A robot's carriage runs along a beam and pulls the end of a cable chain beside it. We need the bracket that joins the two.

- Datum: the carriage plate's centre, on its underside; x along the travel, y across.
- The plate's edge is at y = 105. It has two M5 threads, opening downward, at (56, 92) and (80, 92).
- Two M8 screws sit in 14 mm counterbores in the plate's underside, at (105, 86) and (121, 86). They go in from below after the bracket, which must leave them free.
- The chain's end link is 76 mm wide and sits at (120, 150), with its sole level with the plate's underside. Its two M4 screws come from above, at y = 134.8 and 165.2.
- The chain and its cables pull 50 N along x, press down with 30 N and bring a moment of 5 N m, reversing every cycle.
- 300 a year, dry hall.

Both faces lie on one level, the underside of the carriage plate, so a flat piece does the job and needs no bend. It is screwed up against the plate and carries the chain on the same top face, just beyond the plate's edge.

I cut it by laser from 6 mm S235. That thickness gives the chain's M4 screws a proper thread, so no nuts are needed underneath. The outline runs diagonally from the two M5 holes to a tongue under the end link, 44 mm wide at its tip. The slanted edge keeps the neck at least 38 mm wide. There the 30 N on a 49 mm lever plus the 5 N m make 6.5 N m at most, or 28 MPa on 228 mm³.

The inner corner leaves the two M8 screws free. It has a 6 mm radius, because the load reverses. The piece is tapped and blackened.

The model, in CadQuery:

```python
"""Chain lug. Here z = 0 is the top of the carriage plate, 20 above the brief's datum; the lug's top face lies at z = -20."""

import cadquery as cq

CARRIAGE_X = -10
CARRIAGE_T = 20
LINK_PITCH, LINK_WIDTH = 50, 76
TRAVERSE_CHAIN_X, TRAVERSE_CHAIN_Y = 985, 150
CHAIN_END_X = (1 - 18.5) * LINK_PITCH  # the middle of the moving end, from the fixed end
LUG_T, LUG_Z = 6, -CARRIAGE_T
LUG_SCREW_CLEAR = 5.5  # M5
CHAIN_SCREW_TAP = 4  # M4

x = TRAVERSE_CHAIN_X + CHAIN_END_X - CARRIAGE_X
far = TRAVERSE_CHAIN_Y + LINK_WIDTH / 2
inner_corner = cq.Vector(92, 110, LUG_Z - LUG_T / 2)

lug = (
    cq.Workplane("XY", origin=(0, 0, LUG_Z - LUG_T))
    .polyline([(46, 82), (92, 82), (92, 110), (x + 22, 110), (x + 22, far), (x - 22, far), (46, 110)])
    .close()
    .extrude(LUG_T)
)
lug = lug.edges("|Z").filter(lambda e: (e.Center() - inner_corner).Length > 1).fillet(4)
lug = lug.edges(cq.selectors.NearestToPointSelector(inner_corner.toTuple())).fillet(6)

# The lug's own screws, into the carriage plate
lug = (
    lug.faces(">Z")
    .workplane(origin=(0, 0, LUG_Z))
    .pushPoints([(56, 92), (80, 92)])
    .hole(LUG_SCREW_CLEAR)
)

# The two screws of an end link
lug = (
    lug.faces(">Z")
    .workplane(origin=(0, 0, LUG_Z))
    .pushPoints([(x, TRAVERSE_CHAIN_Y + s * LINK_WIDTH / 5) for s in (-1, 1)])
    .hole(CHAIN_SCREW_TAP)
)

result = lug
```
